- Carries a small cross shaft in a robot's wrist, and on its outside the bearing that supports the tilting hand. Distances run along the tilt axis from the wrist's centre.
- Wrist body: face at 46 mm, bore 46 mm, four M5 threads at radius 32, at ±35° and ±105°.
- Cross shaft: two bearings of 32 mm outside diameter, at 42 to 51 and 60 to 69 mm. Shaft and bearings go in from the outer end.
- Hand: bore of 80 mm from 50 to 76 mm, turning ±125°. It holds a 50 x 80 x 10 bearing, which must lie below 69 mm, and a 50 x 80 x 7 lip seal at 69 to 76 mm.
- A gear turns from 78 mm outward.
- Radial load from the hand: 5.5 kN at worst.
- Runs in grease. 60 a year.

Everything on this part shares one axis, so it is turned, and only its four screw holes are drilled on the mill. C45 steel carries the bearing seats and gives the seal a track that aluminium wouldn't.

A 46 mm spigot centres it in the wrist body. The 76 mm flange fits inside the hand's 80 mm bore with 2 mm all round. Its screw heads are sunk 6 mm, because the hand's bearing turns just above. A 53 mm shoulder, 0.5 mm high, keeps that bearing's outer ring off the flange.

The 50 mm outside carries bearing and seal, with a circlip groove between them. Inside, a lip at 42 mm stops the first shaft bearing and a second circlip holds the other. The wall between the 32 and 50 mm diameters is 9 mm, and the hand's load acts only 5.5 mm beyond the flange. The sleeve ends 1 mm short of the gear.

CAD program (OpenSCAD, mm):

```openscad
// Cartridge.

$fn = 96;

CLEAR = 5.5;  // M5, ISO 273
SINK = 10;    // M5, DIN 974
LEAD_IN = 0.5;
PLAY = 0.04;  // comes off a spigot

// bearings: bore, outside, width
B16010 = [50, 80, 10];
B6201 = [12, 32, 10];

NOSE_HALF = 46;
CARTRIDGE_D = 76;
CARTRIDGE_SPIGOT = 46;
CARTRIDGE_FLANGE = 10;
CARTRIDGE_SPOTS = [-105, -35, 35, 105];  // angles on the screw circle
SPOTS_R = 32;
SUNK = 6;
CROSS_BEARING = 42;
SUPPORT_Y = 56.5;
SPUR_Y = 78;

// DIN 472 and DIN 471: groove diameter, lower flank and width
CLIP_32 = [33.7, 69.1, 1.3];
CLIP_50 = [47, SUPPORT_Y + B16010[2], 2.15];

eps = 0.01;

module cartridge_profile() {
    r = (CARTRIDGE_SPIGOT - PLAY) / 2;
    flange = CARTRIDGE_D / 2;
    top = NOSE_HALF + CARTRIDGE_FLANGE;
    seat = B16010[0] / 2;
    bore = B6201[1] / 2;
    end = SPUR_Y - 1;

    polygon([
        // spigot
        [14, 39.5 + 0.3], [14 + 0.3, 39.5],
        [r - LEAD_IN, 39.5], [r, 39.5 + LEAD_IN],
        [r, NOSE_HALF],
        // flange
        [flange - LEAD_IN, NOSE_HALF], [flange, NOSE_HALF + LEAD_IN],
        [flange, top],
        // neck and outer bearing seat
        [26.5, top], [26.5, SUPPORT_Y], [seat, SUPPORT_Y],
        [seat, CLIP_50[1]], [CLIP_50[0] / 2, CLIP_50[1]],
        [CLIP_50[0] / 2, CLIP_50[1] + CLIP_50[2]], [seat, CLIP_50[1] + CLIP_50[2]],
        [seat, SPUR_Y - 3], [24.3, end],
        // bore for the inner bearings
        [bore + LEAD_IN, end], [bore, end - LEAD_IN],
        [bore, CLIP_32[1] + CLIP_32[2]], [CLIP_32[0] / 2, CLIP_32[1] + CLIP_32[2]],
        [CLIP_32[0] / 2, CLIP_32[1]], [bore, CLIP_32[1]],
        [bore, CROSS_BEARING], [14, CROSS_BEARING]
    ]);
}

module cartridge_holes() {
    top = NOSE_HALF + CARTRIDGE_FLANGE;
    for (a = CARTRIDGE_SPOTS)
        rotate([0, 0, a]) translate([SPOTS_R, 0, 0]) {
            translate([0, 0, NOSE_HALF - eps])
                cylinder(d = CLEAR, h = CARTRIDGE_FLANGE);
            translate([0, 0, top - SUNK])
                cylinder(d = SINK, h = SUNK + eps);
        }
}

difference() {
    rotate_extrude() cartridge_profile();
    cartridge_holes();
}
```
